A toy truck for toddlers needs a low front to its open cab, standing on the chassis between the two cab sides. Measure from the dowel's axis at the chassis's flat top.

- The dowel is 6 mm across and stands 10 mm up from the chassis.
- The chassis ends 7.5 mm ahead of the axis, and the front should finish flush with it.
- The cab sides' inner faces are 20 mm to the left and right.
- The side windows begin 22.5 mm up; stay below them.
- The back wall is 43.5 mm behind.
- A child may pull on it with 90 N, and will mouth it.
- Yearly need: 20,000.

Beech strip suits this piece, since one section runs the full 40 mm between the cab sides. The strip is planed, cut to length, routed, drilled and varnished.

The block is 15 mm long, which puts the dowel in its middle with 4.5 mm of wood before and behind the hole. At 14 mm high it stays under the windows and still covers the 10.5 mm deep hole, which leaves 0.5 mm for glue above the dowel.

The foot gives roughly 570 mm² of glue, so a 90 N pull is about 0.16 MPa even without the sides' help. The top front edge is rounded to 6 mm and the top back edge to 3 mm, as a child's hand reaches both. The edges round the ends are eased to 2 mm, while the bottom edges stay square to close the seam on the chassis.

The part in FreeCAD (millimetres):

```python
"""Nose."""

import FreeCAD as App
import Part
from FreeCAD import Vector

WIDTH = 40  # chassis, nose, back wall, roof and trailer
EDGE_R = 2
NOSE_LONG, NOSE_HIGH, NOSE_R, NOSE_BACK_R = 15, 14, 6, 3
DOWEL_D = 6
DOWEL_HOLE_DEEP = 10.5
TOL = 1e-4


nose = Part.makeBox(
    NOSE_LONG, WIDTH, NOSE_HIGH, Vector(-NOSE_LONG / 2, -WIDTH / 2, 0)
)
for x, radius in ((NOSE_LONG / 2, NOSE_R), (-NOSE_LONG / 2, NOSE_BACK_R)):
    middle = Vector(x, 0, NOSE_HIGH)
    edges = [e for e in nose.Edges if e.CenterOfMass.isEqual(middle, TOL)]
    nose = nose.makeFillet(radius, edges)

# The edges round both side faces, but for the bottom ones
side_edges = [
    e
    for e in nose.Edges
    if abs(abs(e.CenterOfMass.y) - WIDTH / 2) < TOL and e.CenterOfMass.z > TOL
]
nose = nose.makeFillet(EDGE_R, side_edges)

# The dowel hole goes up from the bottom
nose = nose.cut(Part.makeCylinder(DOWEL_D / 2, DOWEL_HOLE_DEEP))

result = nose
Part.show(result)
```
